Weather is kept out of the rear of a cable gland by this seal, which a nut squeezes endwise until it closes on the outer sheath. Axial datum: the small end of the front pressing face.

- Front face: a funnel in the metal, 40° from square, 37.5 to 40.5 mm across.
- Rear face: a funnel in a thrust ring, also 40° from square, 41.5 to 37.5 mm across. Its small end is 10.7 mm behind the datum when open and comes 4.25 mm forward.
- Surrounding nut bore: 43.1 mm. The nut turns; the seal should not.
- It enters the nut past a thread 41.4 mm in bore, which ends 1 mm behind the datum when open.
- It closes directly on sheaths of 34.5 to 37 mm. Liners made to suit its bore take smaller cables.
- It must push the thrust ring back on release.
- Salt air, -65 to +130 °C.
- 5,000 a year.

The bore is 37.3 mm, just over the largest sheath, and has to close by 2.8 mm on the smallest. I mould the sleeve in a low-temperature silicone, which stays elastic at -65 °C and folds easily past the nut's thread.

It is 11 mm long in a space of 10.7, so it is nipped by 0.3 mm and does not rattle when open. Both ends slope at 40° to suit the funnels. As these close they drive the rubber inward onto the cable. They cannot keep it off the turning nut: on a 37 mm sheath the rubber fills its space after about 1 mm of travel, and from then on it bears on the nut's bore too. That bore therefore needs a smear of grease, of a kind that does not swell silicone. Rubber that fills its space hardly yields, so on this sheath the thrust ring stops far short of its 4.25 mm: the nut is to be tightened until it turns stiffly, not forced through the rest.

The outside is 42.9 mm, 0.2 under the nut's bore, with a slight waist of 42.6 at mid-length. The outer rims fall away at the ends, clear of the thread. Both ends are alike, so it cannot go in the wrong way round.

The contact length over the whole sheath range has to be tested, and so has whether the seal stands still while the nut turns.

CAD program (build123d, mm):

```python
"""Outer seal."""

from math import radians, tan
from build123d import *

RELIEF_D = 43.1  # room behind each inside thread
PLAY = 0.2  # off the diameter of what slides inside
SEAT_ANGLE = 55  # from the square: only the default in rise(), not used on this seal
FUNNEL_ANGLE = 40  # from the square: faces that drive the outer seal inward onto the cable
REAR_BORE, FUNNEL_D = 37.5, 40.5  # small and large ends of the front funnel
OUTER_BORES = (37.3, 34.8, 30.3)
OUTER_SEAL_L = 11
WAIST, RIM_L = 0.3, 2.2  # hollow round the outer seal


def rise(small, large, angle=SEAT_ANGLE):
    """Length along the axis of a sloping face between two diameters."""
    return (large - small) / 2 * tan(radians(angle))


OUTER_SEAL_D = RELIEF_D - PLAY
FUNNEL_L = rise(REAR_BORE, FUNNEL_D, FUNNEL_ANGLE)


def plain(d, length):
    return [(d, 0), (d, length)]


def sleeve(outside, inside, flats=None):
    """The wall between two contours, revolved, with six spanner flats if it has them."""
    with BuildPart() as piece:
        with BuildSketch(Plane.XZ):
            Polygon(*[(d / 2, z) for d, z in outside + inside[::-1]], align=None)
        revolve(axis=Axis.Z)
        if flats:
            with BuildSketch():
                RegularPolygon(flats / 2, 6, major_radius=False)
            extrude(amount=outside[-1][1], mode=Mode.INTERSECT)
    return piece.part


end = [(REAR_BORE, 0), (FUNNEL_D, FUNNEL_L), (OUTER_SEAL_D, RIM_L)]

result = sleeve([*end, (OUTER_SEAL_D - WAIST, OUTER_SEAL_L / 2), *[(d, OUTER_SEAL_L - z) for d, z in end[::-1]]],
              plain(OUTER_BORES[0], OUTER_SEAL_L))
```
